Four of these gears stand round a sun in the last stage of an excavator's track drive and turn the ring gear that drives the sprocket.

- Sun: 17 teeth, module 4, 20°, shift +0.48, 96 mm from this gear's axis.
- Ring gear: 79 teeth, shift -0.4, on the sun's axis.
- Bearing: two caged needle rows side by side on a fixed 60 mm pin, each 68 mm outside and 40 mm wide, with no outer ring.
- Between its thrust washers there is 80.4 mm.
- Load: 52 kN from the sun and 54 kN from the ring gear, both tangential and the same way, so 106 kN on the bearing. It reverses with the direction of travel.
- Speed: up to 111 rpm.
- Lubrication: splashed gear oil, up to 90 °C.
- Quantity: 12,000 a year.

At 96 mm from the sun, 31 teeth would fit only with a shift of -0.48, which thins their roots. With 30 teeth the shift is +0.05, and the gear still suits the ring.

The needles have no outer ring, so the 68 mm bore is their track. It has to be as hard as the tooth flanks and accurately round. Hence 20MnCr5: turned, hobbed, case-hardened, then ground. The case resists rolling contact. It also takes the worst of the bending, which is greatest at the surface of the tooth roots and reverses at every turn as sun and ring push on opposite flanks. The softer core supports the case and keeps the teeth tough under shocks.

The gear is 80 mm wide, which uses the full length of both needle rows and leaves 0.4 mm of end play. Between bore and tooth roots 21 mm of steel remain to keep the track round under 106 kN.

Flank pressure is the weak spot. It is estimated at 1,580 MPa at full torque and needs an endurance test. The teeth run straight from face to face, so the hob passes right through.

The model, in CadQuery:

```python
"""Output planet."""

from math import acos, cos, degrees, pi, radians, sin, tan
import cadquery as cq

MODULE, TEETH, SHIFT, BACKLASH = 4, 30, 0.05, 0.15
CAGE_R = 34
CAGES, CAGE_W = 2, 40


def polar(r, angle):
    return (r * cos(radians(angle)), r * sin(radians(angle)))


tip_r = MODULE * (TEETH / 2 + SHIFT + 1)
root_r = MODULE * (TEETH / 2 + SHIFT - 1.25)


def flank(inner, outer, shares=(0, 0.2, 0.45, 0.7, 1)):
    """Radius and half angle of a tooth, at places up its involute."""
    pitch, pressure = MODULE * TEETH / 2, radians(20)
    base = pitch * cos(pressure)
    half = (MODULE * (pi / 2 + 2 * SHIFT * tan(pressure)) - BACKLASH) / (2 * pitch) + tan(pressure) - pressure
    radii = [inner + (outer - inner) * share for share in shares]
    return [(r, degrees(half - tan(a := acos(min(1, base / r))) + a)) for r in radii]


def teeth():
    """Outline of a hobbed wheel."""
    step = 360 / TEETH
    side = flank(root_r + 0.3 * MODULE, tip_r)
    foot = min(side[0][1] + degrees(0.22 * MODULE / root_r), 0.48 * step)
    side = [(root_r, foot), *side]
    tip, land = side[-1]

    outline = cq.Workplane("XY").moveTo(*polar(root_r, -foot))
    for k in range(TEETH):
        middle = k * step
        if k:
            outline = outline.lineTo(*polar(root_r, middle - foot))
        outline = (
            outline
            .spline([polar(r, middle - a) for r, a in side[1:]], includeCurrent=True)
            .threePointArc(polar(tip, middle), polar(tip, middle + land))
            .spline([polar(r, middle + a) for r, a in side[-2::-1]], includeCurrent=True)
        )
    return outline.close()


result = teeth().moveTo(0, 0).circle(CAGE_R).extrude(-CAGES * CAGE_W)
```
